This is the outer half of a hollow sphere, 60 mm across, that senses electric fields in space from the end of a long cable. The whole sphere must act as one even electrode.

Heights are from the sphere's middle plane, outward positive.

- The inner half is finished. At its rim it has a recess 55 mm across and 4 mm deep.
- Below that recess lies a round circuit board, 52 mm across, with its upper face at -4 mm. This part must press it down on its contacts, for good.
- The board's parts are up to 14 mm high and stay within a 46 mm circle.
- The two halves are joined once and not opened again.
- The sphere is spun at the cable's end, so it should be light and balanced about its axis.
- Sunlight, vacuum, charged particles.

Six a year.

Pressing the board is the point of this joint, so the lap must land before the rims do. It reaches down exactly 4 mm, to the board's face, while the outer edge stops 0.2 mm above the middle plane. That seam is filled with silver-loaded epoxy, which joins both halves electrically.

The lap is 54.9 mm across, 0.1 mm less than the recess, and 48 mm inside. It bears on the board near its edge and clears the parts. The room goes straight up for 16 mm above the board, then narrows as a cone to 20 mm across. That follows the sphere roughly with plain cuts and leaves at least 3.1 mm of wall, except at the lap's end, where 1.8 mm is left.

The lap's end is turned back by 0.5 mm everywhere outside 51.6 mm across. The board lies in a pocket 52.2 mm across, and the recess's floor round it is at -4 mm too, so a plain end would land on that floor as well. A 1.6 mm board may be 10% thin, and would then lie loose by 0.16 mm. The stepped end bears on 1.8 mm of the board alone, and follows a thin board into its pocket. With the thinnest board the seam still stays 0.04 mm open, so the lap's length from the outer edge, 4.2 mm, may come out up to 0.05 mm longer but no shorter.

All of it is round, so it is turned from 6061: first the hemisphere, then lap and inside, held in soft jaws cut to the sphere. A conducting graphite paint makes the surface even.

The part in build123d (millimetres):

```python
"""Probe cap. Its lap bears on the board, before the seam closes."""

from build123d import *

BOND = 0.1
LEAD_IN = 0.5
PROBE_D = 60
PROBE_LAP_D = 55
PROBE_LAP = 4
PREAMP_D = 52
PROBE_ROOM = (10, 24)
PROBE_SEAM = 0.2
LAP_NOSE_D, LAP_STEP = 51.6, 0.5  # the lap's end keeps off the recess's floor round the board


def outline(*points, plane=Plane.XY):
    """A closed sketch. A third number chamfers that corner; if negative, it rounds it."""
    with BuildSketch(plane) as sketch:
        Polygon(*[p[:2] for p in points], align=None)
        for x, y, size in (p for p in points if len(p) > 2):
            corner = sketch.vertices().sort_by_distance((x, y, 0))[0]
            if size > 0:
                chamfer(corner, size)
            else:
                fillet(corner, -size)
    return sketch.sketch


def section(*points):
    """Half of a round piece's section, as (radius, height)."""
    return outline(*points, plane=Plane.XZ)


r, lap, room = PROBE_D / 2, PROBE_LAP_D / 2 - BOND / 2, PREAMP_D / 2 - 2
with BuildPart() as cap:
    with BuildSketch(Plane.XZ):
        Circle(r)
        with Locations((0, PROBE_SEAM)):
            Rectangle(r, r, align=Align.MIN, mode=Mode.INTERSECT)
    revolve()
    revolve(section((0, -PROBE_LAP), (LAP_NOSE_D / 2, -PROBE_LAP), (LAP_NOSE_D / 2, LAP_STEP - PROBE_LAP), (lap, LAP_STEP - PROBE_LAP, LEAD_IN),
                    (lap, PROBE_SEAM), (0, PROBE_SEAM)))
    revolve(section((0, -PROBE_LAP), (room, -PROBE_LAP), (room, 12), PROBE_ROOM, (0, PROBE_ROOM[1])), mode=Mode.SUBTRACT)

result = cap.part
```
